The middle layer of a small servo's case, 10,000 a year, carries motor, angle sensor, board and the lower gear supports, sheds 3 W of motor heat, and keeps out grit and splashes. Measured from the middle of the servo's underside, with x lengthways and z up, 40 × 20 mm covers meet it at z = 5.2 and 27.5 on four M2 screws at (±17.8, ±7.8); the lower cover has an eight-sided lip 17.7 wide and 1.9 high, the upper a matching 17.8 mouth, and a 0.6 mm thick rubber ring lies round the lip at each seam. At x = 9.58 stands a Ø16 × 22 motor, face at z = 24.4, with a Ø4 pilot, a Ø3.2 pinion that ends at z = 27.8 and two M1.6 screws 10 apart; at x = −10 a sensor with Ø3.5 pilot, M1.6 screws 12.6 apart and, at z = 28, a 6 mm bore bearing loaded to 680 N; at x = 1 a Ø4 bush under a Ø15 wheel that the motor's pinion drives, underside at z = 26.3; at x = 10.3 a Ø2 gear pin standing from z = 29.15; and the 1 mm board lies at z = 7.2.

Heat and close gear centres decide this part: it is milled from 6061-T6 and black anodised. The outside, bay and motor bore are cut from below; the deck follows from above with its three gear axes in one clamping, so their centres don't depend on re-clamping.

The motor bore is 16.05 mm, which leaves 0.025 mm of air all round and about 2 mm of wall at the sides, 1.7 mm under the grooves. Six grooves round each end, 0.3 deep at 3.5 pitch, add about 17% of surface where they run.

The bearing slides onto a 5.99 mm boss, bored 3.5 for the sensor's pilot. Its 6.8 mm shoulder touches only the inner ring. The second gear pin sits 2 mm deep in a Ø6 post above the motor, and the first wheel's 15.4 mm well trims the post's side and cuts a window under it for the motor pinion to mesh through.

An upper lip, 1.9 high with 0.03 play, locates the gear cover. Below, a step in the mouth seats the board, and the seam ring's rebate there opens with a 30° cone.

The part in CadQuery (millimetres):

```python
"""Middle case."""

import math
import cadquery as cq

LENGTH = 40.0
WIDTH = 20.0
CORNER_R = 2.2
LOW_SEAM, HIGH_SEAM = 5.2, 27.5
OUTPUT_X = -10.0
GROOVES, GROOVE_W, GROOVE_FIRST, GROOVE_PITCH = 6, 1.5, 7.4, 3.5
GROOVE_END, GROOVE_STEP = 7.0, 1.85  # the longest groove's end from the middle; each next one is so much shorter
GROOVE_DEPTH, GROOVE_RUNOUT_R = 0.3, 3.0
SCREW_PITCH = (LENGTH - 2 * CORNER_R, WIDTH - 2 * CORNER_R)
SCREW_HOLE = 2.2
MOUTH_HALF, MOUTH_R = 8.9, 3.5  # eight-sided mouth that takes a lip: half width, corner radius
LIP_WALL, LIP_H, LIP_PLAY, LEAD_IN = 0.8, 1.9, 0.03, 0.2  # past the rebate, each lip locates on a land 0.9 high
SEAM_REBATE_W = 0.45
SEAM_REBATE_H = 0.8
SEAM_LEAD_IN, SEAM_LEAD_ANGLE = 0.2, 30  # the rebate's mouth is wider than the ring on its lip
OUTPUT_CENTRES, PIN_CENTRES, MOTOR_CENTRES = 11.0, 9.3, 8.58  # the last is 0.03 wide, for the motor's play in its bore
CENTRE_X = OUTPUT_X + OUTPUT_CENTRES
SECOND_X, MOTOR_X = CENTRE_X + PIN_CENTRES, CENTRE_X + MOTOR_CENTRES
SECOND_PIN_D = 2.0
GEAR_EDGE = 0.15
BEARING_BORE = 6.0
BEARING_W = 3.0
BEARING_SLIP = 0.01
SHOULDER_D = 6.8
RING_RELIEF_H = 0.2
LOW_BEARING_Z = 28.0
DECK_UNDERSIDE, WELL_FLOOR, WELL_D = 24.4, 26.0, 15.4
POST_D, POST_TOP, POST_PIN_DEPTH, POST_VENT_D = 6.0, 31.15, 2.0, 1.8
PINION_ROOM_D, PINION_ROOM_TOP = 4.1, 28.1
BUSH_D = 4.0
BUSH_HOLE_DEPTH = 2.1
BAY_TO, BAY_R = 0.0, 3.3  # the room for potentiometer and board parts ends at the motor's wall
MOTOR_BORE = 16.05
MOTOR_LEAD_IN = 0.3
MOTOR_SCREW_PITCH = 10.0
SMALL_D = 1.6
SMALL_HOLE = 1.8
SMALL_HEAD_SEAT = 3.4
POT_SCREW_PITCH = 12.6
POT_PILOT_D = 3.5
BOARD_THICK, BOARD_PLAY, BOARD_SEAT_TO = 1.0, 0.1, 0.7
ROOM_HALF = MOUTH_HALF - LIP_WALL
JOURNAL_TOP = LOW_BEARING_Z + BEARING_W - RING_RELIEF_H
MOUTH_DEPTH = LIP_H + BOARD_PLAY
BOARD_Z = LOW_SEAM + MOUTH_DEPTH
LEAD_SLOPE = math.tan(math.radians(SEAM_LEAD_ANGLE))
SEAM_LEAD_H = SEAM_LEAD_IN / LEAD_SLOPE
GROOVE_RUNOUT = math.sqrt(GROOVE_RUNOUT_R ** 2 - (GROOVE_RUNOUT_R - GROOVE_DEPTH) ** 2)
JOURNAL_D = BEARING_BORE - BEARING_SLIP
SCREW_PLACES = [(sx * SCREW_PITCH[0] / 2, sy * SCREW_PITCH[1] / 2) for sx in (-1, 1) for sy in (-1, 1)]
MOTOR_SCREWS = [(MOTOR_X, side * MOTOR_SCREW_PITCH / 2) for side in (-1, 1)]
POT_SCREWS = [(OUTPUT_X, side * POT_SCREW_PITCH / 2) for side in (-1, 1)]


def level(z):
    return cq.Workplane("XY", origin=(0, 0, z))


def cylinders(places, diameter, z, height):
    """Upright cylinders from z; a negative height goes down."""
    return level(z).pushPoints(places).circle(diameter / 2).extrude(height)


def hole_edge(x, z, diameter):
    """The bevel at the upper edge of a hole."""
    return cq.Solid.makeCone(diameter / 2 + GEAR_EDGE, diameter / 2, GEAR_EDGE, cq.Vector(x, 0, z), cq.Vector(0, 0, -1))


def octagon_corners(half):
    """Eight-sided outline round the gear train, anticlockwise: it stays clear of the four case screws."""
    side, x = half * math.tan(math.pi / 8), -OUTPUT_X
    right = [(x + side, -half), (x + half, -side), (x + half, side), (x + side, half)]
    return right + [(-px, -py) for px, py in right]


def octagon_radius(half):
    return MOUTH_R + half - MOUTH_HALF


def octagon(half):
    corners = octagon_corners(half)
    return cq.Sketch().polygon([*corners, corners[0]]).vertices().fillet(octagon_radius(half))


def bay_corners(half, end):
    """The octagon's -x end, anticlockwise, cut square at x = end."""
    return [(end, -half), (end, half), *octagon_corners(half)[4:]]


def bay(half, end, radius):
    corners = bay_corners(half, end)
    return cq.Sketch().polygon([*corners, corners[0]]).vertices().fillet(radius)


def groove_ends(k):
    """Where groove k, counted from below, ends on the front and on the back face at the +x end; the -x end is the same, half a turn on."""
    return GROOVE_END + (GROOVES - 1 - k) * GROOVE_STEP, GROOVE_END + k * GROOVE_STEP


def groove_path(k):
    """The middle of the round run-out at each end of groove k."""
    return [(end + GROOVE_RUNOUT, side * (WIDTH / 2 - GROOVE_DEPTH + GROOVE_RUNOUT_R)) for side, end in zip((-1, 1), groove_ends(k))]


def groove_band(k):
    (front_x, front_y), (back_x, back_y) = groove_path(k)
    x, y, r = LENGTH / 2 - GROOVE_DEPTH, WIDTH / 2 - GROOVE_DEPTH, CORNER_R - GROOVE_DEPTH
    return (
        level(GROOVE_FIRST + k * GROOVE_PITCH)
        .moveTo(front_x, -y)
        .lineTo(x - r, -y)
        .tangentArcPoint((x, -y + r), relative=False)
        .lineTo(x, y - r)
        .tangentArcPoint((x - r, y), relative=False)
        .lineTo(back_x, y)
        .tangentArcPoint((back_x - GROOVE_RUNOUT_R, back_y), relative=False)
        .lineTo(LENGTH, back_y)
        .lineTo(LENGTH, -WIDTH)
        .lineTo(front_x - GROOVE_RUNOUT_R, -WIDTH)
        .lineTo(front_x - GROOVE_RUNOUT_R, front_y)
        .tangentArcPoint((front_x, -y), relative=False)
        .close()
        .extrude(GROOVE_W / 2, both=True)
    )


def lip(base):
    """The locating lip that stands on a seam, with its lead-in."""
    return (
        level(base)
        .placeSketch(octagon(MOUTH_HALF - LIP_PLAY))
        .extrude(LIP_H)
        .faces(">Z")
        .edges()
        .chamfer(LEAD_IN)
        .cut(level(base).placeSketch(octagon(ROOM_HALF)).extrude(LIP_H))
    )


def seam_rebate(base):
    """The room of a seam ring, which a cone leads it into."""
    lead = (
        level(base)
        .placeSketch(octagon(MOUTH_HALF + SEAM_REBATE_W + SEAM_LEAD_IN))
        .extrude(SEAM_LEAD_H, taper=SEAM_LEAD_ANGLE)
    )
    room = (
        level(base + SEAM_LEAD_H)
        .placeSketch(octagon(MOUTH_HALF + SEAM_REBATE_W))
        .extrude(SEAM_REBATE_H - SEAM_LEAD_H)
    )
    return lead.union(room)


case = level(LOW_SEAM).rect(LENGTH, WIDTH).extrude(HIGH_SEAM - LOW_SEAM).edges("|Z").fillet(CORNER_R)

# Six cooling grooves round each end
for k in range(GROOVES):
    band = groove_band(k)
    case = case.cut(band).cut(band.rotate((0, 0, 0), (0, 0, 1), 180))

# Deck: lip, boss for the lower bearing and post for the second pin
journal = (
    cylinders([(OUTPUT_X, 0)], JOURNAL_D, HIGH_SEAM, JOURNAL_TOP - HIGH_SEAM)
    .faces(">Z")
    .edges()
    .chamfer(LEAD_IN)
)
case = (
    case.union(lip(HIGH_SEAM))
    .union(cylinders([(OUTPUT_X, 0)], SHOULDER_D, HIGH_SEAM, LOW_BEARING_Z - HIGH_SEAM))
    .union(journal)
    .union(cylinders([(SECOND_X, 0)], POST_D, HIGH_SEAM, POST_TOP - HIGH_SEAM))
)

# The first wheel's well opens a window to the motor's pinion under the post
case = (
    case.cut(cylinders([(CENTRE_X, 0)], WELL_D, WELL_FLOOR, POST_TOP - WELL_FLOOR))
    .cut(cylinders([(CENTRE_X, 0)], BUSH_D, WELL_FLOOR, -BUSH_HOLE_DEPTH))
    .cut(hole_edge(CENTRE_X, WELL_FLOOR, BUSH_D))
    .cut(cylinders([(SECOND_X, 0)], SECOND_PIN_D, POST_TOP, -POST_PIN_DEPTH))
    .cut(hole_edge(SECOND_X, POST_TOP, SECOND_PIN_D))
    .cut(cylinders([(SECOND_X, 0)], POST_VENT_D, POST_TOP, HIGH_SEAM - POST_TOP))
)

# From below: mouth, seam rebate, the board's seat, bay and motor bore
motor_lead = cq.Solid.makeCone(
    MOTOR_BORE / 2 + MOTOR_LEAD_IN,
    MOTOR_BORE / 2,
    MOTOR_LEAD_IN / LEAD_SLOPE,
    cq.Vector(MOTOR_X, 0, LOW_SEAM + MOUTH_DEPTH),
    cq.Vector(0, 0, 1),
)
case = (
    case.cut(level(LOW_SEAM).placeSketch(octagon(MOUTH_HALF)).extrude(MOUTH_DEPTH))
    .cut(seam_rebate(LOW_SEAM))
    .cut(level(BOARD_Z).placeSketch(bay(MOUTH_HALF, BOARD_SEAT_TO, MOUTH_R)).extrude(BOARD_THICK))
    .cut(level(LOW_SEAM).placeSketch(bay(ROOM_HALF, BAY_TO, BAY_R)).extrude(DECK_UNDERSIDE - LOW_SEAM))
    .cut(cylinders([(MOTOR_X, 0)], MOTOR_BORE, LOW_SEAM, DECK_UNDERSIDE - LOW_SEAM))
    .cut(motor_lead)
    .cut(cylinders([(MOTOR_X, 0)], PINION_ROOM_D, DECK_UNDERSIDE, PINION_ROOM_TOP - DECK_UNDERSIDE))
)

# Holes for potentiometer, motor and case screws
case = (
    case.cut(cylinders([(OUTPUT_X, 0)], POT_PILOT_D, DECK_UNDERSIDE, JOURNAL_TOP - DECK_UNDERSIDE))
    .cut(cylinders(POT_SCREWS, SMALL_D, HIGH_SEAM, DECK_UNDERSIDE - HIGH_SEAM))
    .cut(cylinders(MOTOR_SCREWS, SMALL_HOLE, HIGH_SEAM, DECK_UNDERSIDE - HIGH_SEAM))
    .cut(cylinders(MOTOR_SCREWS, SMALL_HEAD_SEAT, HIGH_SEAM, WELL_FLOOR - HIGH_SEAM))
    .cut(cylinders(SCREW_PLACES, SCREW_HOLE, HIGH_SEAM, LOW_SEAM - HIGH_SEAM))
)

result = case
```
